A robot's forearm needs a hollow link, 417 mm between its end faces, that a fitter can take off at both ends. Each neighbour centres it with a Ø69.9 spigot, 2.5 mm long, and has a 4 × 4 × 8 key lying across the joint at the back.

Split clamps hold the ends. Their flanks stand at 20° to the joint's plane and bear from 4.5 mm behind the face at Ø76 inward, and their lips have a Ø73.4 bore. The clamps reach 10 mm over the link at the elbow and 9 mm at the wrist. Inside lie a motor that reaches 32 mm from the axis with its plugs and a coil of moving leads that reaches 31 mm. Expect 370 N·m of bending at the elbow end and 74 N·m of twist, in coolant mist. Every kilogram here loads the drives behind it. Quantity: 400 a year.

The clamps set the outside at Ø76, so the wall is the main choice. Extruded 6061-T6 with a 4 mm wall gives a 68 mm bore, 3 mm clear of the coil.

Each end gets a groove, Ø72.8, with its flank at 20°. Under it 2.4 mm of wall is left, the weakest section: 370 N·m / 9040 mm³ = 41 MPa, against a yield of about 240. The groove runs 0.3 mm past each clamp, so the clamp bears on its flank and never on the groove's far edge.

A Ø70 recess, 3 mm deep, takes the neighbour's spigot. It ends before the groove begins, so the two cuts don't thin the same section. The key seats are milled 1.6 mm into the land in front of the groove, down to the groove's own diameter. Everything else stays as extruded under the paint. There are no cross holes or threads, so nothing inside can chafe the leads.

CAD program (build123d, mm):

```python
"""Forearm tube."""

import math
from build123d import *

FORE_LENGTH = 610
LEAD = 0.5
COLLAR_END = 144
FORE_R = 38
FORE_WALL = 4
VEE_R = 36.4
VEE_LAND = 4.5
VEE_ANGLE = 20
VEE_PLAY = 0.3
VEE_PILOT_R = 35
VEE_SPIGOT = 2.5
COLLAR_HALF = 10
KEY_SIZE = (4, 8)
WRIST_SOCKET = -68
WRIST_CLAMP_HALF = 9  # how far the wrist's clamp reaches to each side of the joint
COLLAR_JOINT, WRIST_JOINT = COLLAR_END - COLLAR_HALF, WRIST_SOCKET + WRIST_CLAMP_HALF  # where the tube's ends lie
FORE_TUBE = FORE_LENGTH + WRIST_JOINT - COLLAR_JOINT


def outline(points, plane=Plane.XY):
    """A closed sketch through (u, v), (u, v, corner radius) or (u, v, -chamfer)."""
    if sum(a[0] * b[1] - a[1] * b[0] for a, b in zip(points, points[1:] + points[:1])) < 0:
        points = points[::-1]
    with BuildSketch(plane) as sketch:
        Polygon(*[p[:2] for p in points], align=None)
        for p in points:
            if len(p) > 2:
                corner = sketch.vertices().sort_by_distance(p[:2])[0]
                fillet(corner, p[2]) if p[2] > 0 else chamfer(corner, -p[2])
    return sketch.sketch


def about_z(points):
    """A half section (r, z), to revolve about Z."""
    return outline(points, Plane.XZ)


def at_y(y):
    """A plane across Y with the link's own x and z; it looks toward -Y."""
    return Plane.XZ.offset(-y)


def slot(plane, a, b, width):
    """A slot between the centres a and b."""
    with BuildSketch(plane) as sketch:
        SlotCenterPoint(((a[0] + b[0]) / 2, (a[1] + b[1]) / 2), b, width)
    return sketch.sketch


def vee_flank(r):
    """How far from the joint a V-clamp's flank lies at a radius."""
    return VEE_LAND + (FORE_R - r) * math.tan(math.radians(VEE_ANGLE))


def vee_end(joint, way):
    """Corners of a section from a V-clamp's groove over its land to the joint's face; the piece lies toward way."""
    return [(VEE_R, joint + way * vee_flank(VEE_R)), (FORE_R, joint + way * VEE_LAND), (FORE_R, joint, -0.3)]


def key_seat(joint, grow=0):
    """The plan of the key that lies across a V-clamp's joint, at the back."""
    width, length = KEY_SIZE
    return slot(at_y(VEE_R), *((0, joint + way * (length - width + grow) / 2) for way in (1, -1)), width)


def tube_vee(joint, way, half):
    """One end of the forearm tube, from the clamp's groove to the bore; half: the clamp's half length."""
    edge, recess = joint + way * (half + VEE_PLAY), joint + way * (VEE_SPIGOT + LEAD)
    return [(FORE_R, edge), (VEE_R, edge), *vee_end(joint, way), (VEE_PILOT_R, joint, -0.3), (VEE_PILOT_R, recess), (FORE_R - FORE_WALL, recess)]


FORE_TUBE_SECTION = tube_vee(0, 1, COLLAR_HALF) + tube_vee(FORE_TUBE, -1, WRIST_CLAMP_HALF)[::-1]

with BuildPart() as part:
    revolve(about_z(FORE_TUBE_SECTION))
    for joint in (0, FORE_TUBE):
        extrude(key_seat(joint, 0.4), -KEY_SIZE[0], mode=Mode.SUBTRACT)

result = part.part
```
